- Guides and carries a milling carriage along a weld; 25 a year.
- Datum: middle of the underside. Grooved rollers run on both edges, 90° V, apexes at x ±105 and 10.5 up. Each presses sideways with some 480 N. Bars on the carriage hook under both edges.
- An ANSI 50 chain lies along the middle. Its M4 tab screws sit at x ±15.875, every 31.75 mm; the tabs' undersides are 8.3 above the pins, and the links reach 7.5 below the pins and 8.9 to each side.
- Rails butt end to end, and the chain's 15.875 pitch must run on.
- Below: four beams, 444.5 apart, M8 at x ±51; stiffening bars with M6 screws at x ±69.85 and, along the rail, y 0, ±150, ±294.5, ±444.5, ±594.5, ±742.5 and ±790.5; an end block at each end on two 6 mm dowels, x ±42, and four M6 screws, x ±51 and ±76, all 12.7 from the end.
- On top: a rating plate with two M3 screws at x 41, y 17 and 67.
- At one end, 30 mm screw heads of the rail before must pass underneath at x ±63.5. Their axes lie 12.7 below the underside, and they need the room from 25.4 to 37.4 from the end.
- People carry it by hand: 15 kg at most.

The length has to be a whole number of chain pitches, and four beam spacings make 112 of them: 1,778 mm, with square ends.

The rollers load the edges hard and steel would weigh some 35 kg, so I use 7075-T6 plate. It is milled on the plate router. Underside, dowel holes and all four V flanks share one set-up, because these decide whether two rails line up.

The edges are 6.4 thick with a 0.8 land, and stand about 15.7 out from the body, which leaves room for the hooks below. The body is 13.7 thick. Two ribs rise to 19.5 to carry the chain's tabs, which puts the pins at 11.2. The groove between them is 22 wide and leaves a 3.2 floor, so the links clear it by 0.5.

All screw holes are threaded through. Two pockets 3 deep under one end clear the screw heads.

CAD program (CadQuery, mm):

```python
"""Rail."""

import cadquery as cq

SIDES = (-1, 1)
TIGHT = -0.02

CHAIN_P = 15.875
TAB_HOLE_X = 15.875
FOOT_PITCH = 28 * CHAIN_P
FEET_Y = [(k - 1.5) * FOOT_PITCH for k in range(4)]
RAIL_L = 4 * FOOT_PITCH
RAIL_HALF, RAIL_BODY, EDGE_Z, EDGE_T, EDGE_LAND = 105, 88.9, 10.5, 6.4, 0.8  # 90 degree V edges
RAIL_T = EDGE_Z + EDGE_T / 2
RIB_HALF, RIB_TOP, GROOVE_HALF, GROOVE_FLOOR = 24, 19.5, 11, 3.2
TABS_Y = [(2 * k + 1) * CHAIN_P - RAIL_L / 2 for k in range(56)]
BAR_W = 38.1
BAR_GAP = 33.25
BAR_END = 833
BAR_X = RAIL_BODY - BAR_W / 2
SHORT_BAR = BAR_END - FEET_Y[-1] - BAR_GAP
LONG_BAR_HOLES, SHORT_BAR_HOLES = (-150, 0, 150), (-24, 24)
LONG_BARS = [(s * BAR_X, y) for s in SIDES for y in (-FOOT_PITCH, 0, FOOT_PITCH)]
SHORT_BARS = [(s * BAR_X, e * (BAR_END - SHORT_BAR / 2)) for e in SIDES for s in SIDES]
END_T = 25.4
END_SCREWS_X = (-76, -51, 51, 76)
JOIN_X = 63.5
END_BLOCKS_Y = [e * (RAIL_L - END_T) / 2 for e in SIDES]
JOIN_HEAD_H = 6
JOIN_NOSE = 6
HEAD_ROOM = (21, END_T - 3, END_T + JOIN_HEAD_H + JOIN_NOSE + 7, 3)  # under the near end, for the heads of the rail before: width, from, to, depth
END_DOWEL, END_DOWEL_L = 6, 16
END_DOWELS = [(s * 42, y) for y in END_BLOCKS_Y for s in SIDES]  # set the end blocks true to the V edges
BEAM_SCREW_X = 51
PLATE_HOLES = 25
RAIL_PLATE = (41, 42)
TAB_SCREWS = [(s * TAB_HOLE_X, y) for y in TABS_Y for s in SIDES]
BAR_SCREWS = [(x, y + dy) for bars, holes in ((LONG_BARS, LONG_BAR_HOLES), (SHORT_BARS, SHORT_BAR_HOLES)) for x, y in bars for dy in holes]
END_HOLES = [(x, y) for y in END_BLOCKS_Y for x in END_SCREWS_X]
BEAM_HOLES = [(s * BEAM_SCREW_X, y) for y in FEET_Y for s in SIDES]
PLATE_SCREWS = [(RAIL_PLATE[0], RAIL_PLATE[1] + s * PLATE_HOLES) for s in SIDES]


def holes(d, height, points):
    """Cutters for round holes, from the underside up."""
    return cq.Workplane("XY").pushPoints(points).circle(d / 2).extrude(height)


def reamed(d, deep):
    """Blind reamed hole; the drill is 0.3 smaller and goes a little further."""
    core = round(d - 0.3, 1)
    drilled = deep + 0.8
    return (
        cq.Workplane("XZ")
        .polyline([(0, 0), (d / 2, 0), (d / 2, deep), (core / 2, deep), (core / 2, drilled), (0, drilled + 0.3 * core)])
        .close()
        .revolve(360, (0, 0), (0, 1))
    )


def rail_section():
    land = EDGE_LAND / 2
    vee = [(RAIL_HALF - EDGE_T / 2, RAIL_T - EDGE_T), (RAIL_HALF - land, EDGE_Z - land), (RAIL_HALF - land, EDGE_Z + land), (RAIL_HALF - EDGE_T / 2, RAIL_T)]
    half = [(RAIL_BODY, 0), (RAIL_BODY, RAIL_T - EDGE_T), *vee, (RIB_HALF, RAIL_T), (RIB_HALF, RIB_TOP), (GROOVE_HALF, RIB_TOP), (GROOVE_HALF, GROOVE_FLOOR)]
    return half + [(-x, z) for x, z in reversed(half)]


wide, start, end, deep = HEAD_ROOM
rail = cq.Workplane("XZ").polyline(rail_section()).close().extrude(RAIL_L / 2, both=True)

head_room = cq.Workplane("XY").box(wide, end - start, deep, centered=(True, True, False)).edges("|Z").fillet(5)
for s in SIDES:
    rail = rail.cut(head_room.translate((s * JOIN_X, (start + end - RAIL_L) / 2, 0)))

dowel_hole = reamed(END_DOWEL + TIGHT, END_DOWEL_L / 2 + 0.5)
for x, y in END_DOWELS:
    rail = rail.cut(dowel_hole.translate((x, y, 0)))

rail = (
    rail.cut(holes(4, RIB_TOP, TAB_SCREWS))
    .cut(holes(6, RAIL_T, BAR_SCREWS + END_HOLES))
    .cut(holes(8, RAIL_T, BEAM_HOLES))
    .cut(holes(3, RAIL_T, PLATE_SCREWS))
)

result = rail
```
